The column of our surface grinder stands on three points, and fitters square the spindle by raising or lowering them. Design the adjuster for one point; all three are alike.

Heights are from the base's machined deck. The column's foot lies from 15 to 75 mm and is tapped M50x1.5 right through. A KM10 lock nut, 70 mm across and 11 mm thick, clamps on top of the foot. An M24 bolt on the same axis screws into the deck and must hold the adjuster down. Two ribs on each front foot leave 90 mm for the spanner.

The rear point is 360 mm behind the front pair. The fitter must be able to set the tilt in steps of about 0.01 mm/m. The weight of column and head presses each front point with about 20 kN and lifts the rear one with about 19 kN. Coolant may drip here. 75 a year.

A threaded sleeve does both jobs: it sets the height, and the bolt through it clamps it to the deck.

**Fineness.** One degree of turn lifts the foot 1.5 / 360 = 0.0042 mm. Over 360 mm that tilts the column 0.012 mm/m, about the step asked for.

**Length.** The sleeve is 90 mm long below its hexagon. The gap, foot and lock nut use 86 mm, so the foot can still rise 4 mm, or sink through the gap below it. The rise needs the thread relief right under the hexagon, a groove 4 mm wide and 47.7 mm in diameter: without it the thread's run-out would take up nearly all of the 4 mm. With the foot at its highest the lock nut reaches over the groove, and 7 mm of its thread still hold.

**Head.** Above the thread is a hexagon, 55 mm across flats and 20 mm high. Its corners measure 63.5 mm and turn freely between the ribs.

**Bore.** 26 mm clears the M24 bolt, so the sleeve turns round it once the bolt and the lock nut are slackened. At the rear point the bolt is what keeps the column from tipping forward: a hoist must carry the head before that bolt is slackened, and until it is tight again. At the groove, the sleeve's thinnest place, about 1,260 mm² of steel remains; 20 kN gives 16 MPa there, which leaves plenty for the bolt's own clamping.

It is turned from C45 bar, and the hexagon is milled. The thread is greased at assembly, so that coolant doesn't rust it fast in the foot.

CAD program (OpenSCAD, mm):

```openscad
// Column adjuster.

$fn = 96;

adjuster_d = 50;
adjuster_z = [90, 110];
relief_d = 47.7;  // lets the thread run out below the hexagon
relief_h = 4;
flats = 55;
clear_24 = 26;
eps = 0.01;

module hexagon(flats) {
    circle(r = flats / sqrt(3), $fn = 6);
}

difference() {
    union() {
        cylinder(d = adjuster_d, h = adjuster_z[0] - relief_h);
        translate([0, 0, adjuster_z[0] - relief_h - eps])
            cylinder(d = relief_d, h = relief_h + 2 * eps);
        translate([0, 0, adjuster_z[0]])
            linear_extrude(adjuster_z[1] - adjuster_z[0])
                hexagon(flats);
    }
    translate([0, 0, -eps])
        cylinder(d = clear_24, h = adjuster_z[1] + 2 * eps);
}
```
